At the top of a forklift's fixed mast, each rail carries a roller that guides the rising inner mast. The rail is a channel, 120 × 50 mm and 16 mm thick, open toward the mast's middle. The piece wanted continues it upward.

- Datum: roller axis height, middle of the 120 mm width, outer back face; x forward, y outward.
- The rail ends 45 mm below. The lowered crosshead comes down to 50 mm above.
- Roller: 87.3 mm in diameter, axis at x 22, from y -22 to -53. Its stub has a 40 mm spigot and a shoulder at y -16.
- The inner mast presses the roller forward with 20 kN.
- An M12 set screw along x, at y -35, reaches forward to x -42 to catch the inner mast when it rocks back.
- A cylinder collar joins the back face, 3 to 15 mm above the axis, with two feet: x -52 to -35.5 and x 21.5 to 38.
- Left and right are needed, 400 pieces a year in all.

The simplest way to continue a channel is with the same channel, so this is a 90 mm length sawn from it, in S355, welded right through to the rail.

One thing must change. The roller reaches x 22 + 43.7 = 65.7, past the channel's front edge at 60, so the front flange is milled away. The web keeps its full 120 mm width and 16 mm thickness to carry the roller's stub, which sits in a 40 mm hole and can be welded from both faces. The collar's front foot lands on that hole, so the stub is welded at the back and ground flush before the collar goes on.

The rear flange stays, because the M12 set screw needs it: 16 mm of thread. It is tapped after welding.

Both holes lie at mid-length, 45 mm from either end. Turned upside down, the same piece therefore fits the other side, and its top stays 5 mm under the crosshead.

CAD program (CadQuery, mm):

```python
"""Rail head."""

import cadquery as cq

RAIL_W, RAIL_H, RAIL_T = 120, 50, 16
OUTER_X, OUTER_Y, OUTER_TOP = -45, 280, 1920
INNER_X = -28
INNER_BACK = INNER_X - RAIL_W / 2
STUB_SPIGOT = 40
HEAD_ROLLER_Z = 1875
GUIDE_T = 20
GUIDE_BACK = INNER_BACK + 1
HEAD_ROLLER_X = GUIDE_BACK + GUIDE_T + RAIL_W / 2 - RAIL_T  # the same play as in a channel
RAIL_HEAD_L = 2 * (OUTER_TOP - HEAD_ROLLER_Z)  # an outer rail's top lacks the front flange, and is welded on, as the whole rail is too long for the mill
WEAR_PLUG_Y = 245

half = RAIL_HEAD_L / 2

stub_hole = (
    cq.Workplane("XZ", origin=(HEAD_ROLLER_X - OUTER_X, 0, 0))
    .circle(STUB_SPIGOT / 2)
    .extrude(RAIL_T)
)
plug_hole = (
    cq.Workplane("YZ", origin=(-RAIL_W / 2, WEAR_PLUG_Y - OUTER_Y, 0))
    .circle(12 / 2)
    .extrude(RAIL_T)
)

head = (
    cq.Workplane("XY")
    .polyline([
        (-RAIL_W / 2, 0),
        (-RAIL_W / 2, -RAIL_H),
        (RAIL_T - RAIL_W / 2, -RAIL_H),
        (RAIL_T - RAIL_W / 2, -RAIL_T),
        (RAIL_W / 2, -RAIL_T),
        (RAIL_W / 2, 0),
    ])
    .close()
    .extrude(half, both=True)
    .cut(stub_hole)
    .cut(plug_hole)
)

result = head
```
